- The part joins one side of a welded tower frame to the chassis below; the frame must come off again for service.
- Datum: tower's rear face (x), centreline (y), floor (z).
- Chassis deck: flat top at z 300, x 12 to 448, y 260 to 397, 12 thick, with M12 threads at x 75, 125, 335 and 385, all at y 335.
- A cable opening in the deck spans x 50 to 130, y 274 to 310, and must stay open.
- Frame posts: 40 x 40 square tubes with 6 mm corners, centred at y 378.5, x 30 and x 428. A thin outer skin lies on their outer faces at y 398.5.
- Load: suspension springs and buffers push each front post up with as much as 1.9 kN.
- Frame and chassis are both weldments, so the holes won't match exactly.
- 100 a year, half for each side.

Both posts need a common base that the deck's screws can reach, so the foot is one strip under the pair: 438 x 83.5 mm, laser-cut from 8 mm S235 and welded to the tubes. Its ends and outer edge are flush with the posts, and its corners have their 6 mm radius, so the skin lies flat.

The inner edge stops at y 315, 5 mm clear of the cable opening. The screw line is then 20 mm from that edge, and an M12 head still clears the posts by 14 mm.

The front post pulls 43 mm beyond the last screw: 1.9 kN x 43 mm = 82 N m. Through the screw hole 70 x 8 mm remains, or 747 mm³, which gives 110 MPa. The post also stands 43.5 mm outside the screw line, so it twists the strip with 1.9 kN x 43.5 mm = 83 N m. Against twist the same section has 0.31 x 70 x 8² = 1389 mm³, which gives 60 MPa of shear. Together that makes √(110² + 3 x 60²) = 151 MPa, and S235 yields at 235 MPa.

Holes of 13.5 mm let the frame shift on the deck. All holes go through, so the foot can be turned over for the other side.

The model, in CadQuery:

```python
"""Frame foot. x and y are the tower's; z = 0 is the foot's underside, which lies on the deck 300 above the floor."""

import cadquery as cq

HALF = 400  # half the tower's width
SKIN = 1.5
INSIDE = HALF - SKIN
TUBE = 40
TUBE_R = 6
FOOT_T = 8
FOOT_SCREWS = [(x, 335) for x in (75, 125, 335, 385)]
REAR_POST_X = 30
FRONT_POST_X = 428
CLEAR = {3: 3.4, 4: 4.5, 5: 5.5, 6: 6.6, 8: 9, 10: 11, 12: 13.5}  # clearance holes

x0, x1 = REAR_POST_X - TUBE / 2, FRONT_POST_X + TUBE / 2
y0, y1 = 315, INSIDE

result = (
    cq.Workplane("XY")
    .box(x1 - x0, y1 - y0, FOOT_T, centered=False)
    .translate((x0, y0, 0))
    .edges("|Z")
    .fillet(TUBE_R)
    .cut(cq.Workplane("XY").pushPoints(FOOT_SCREWS).circle(CLEAR[12] / 2).extrude(FOOT_T))
)
```
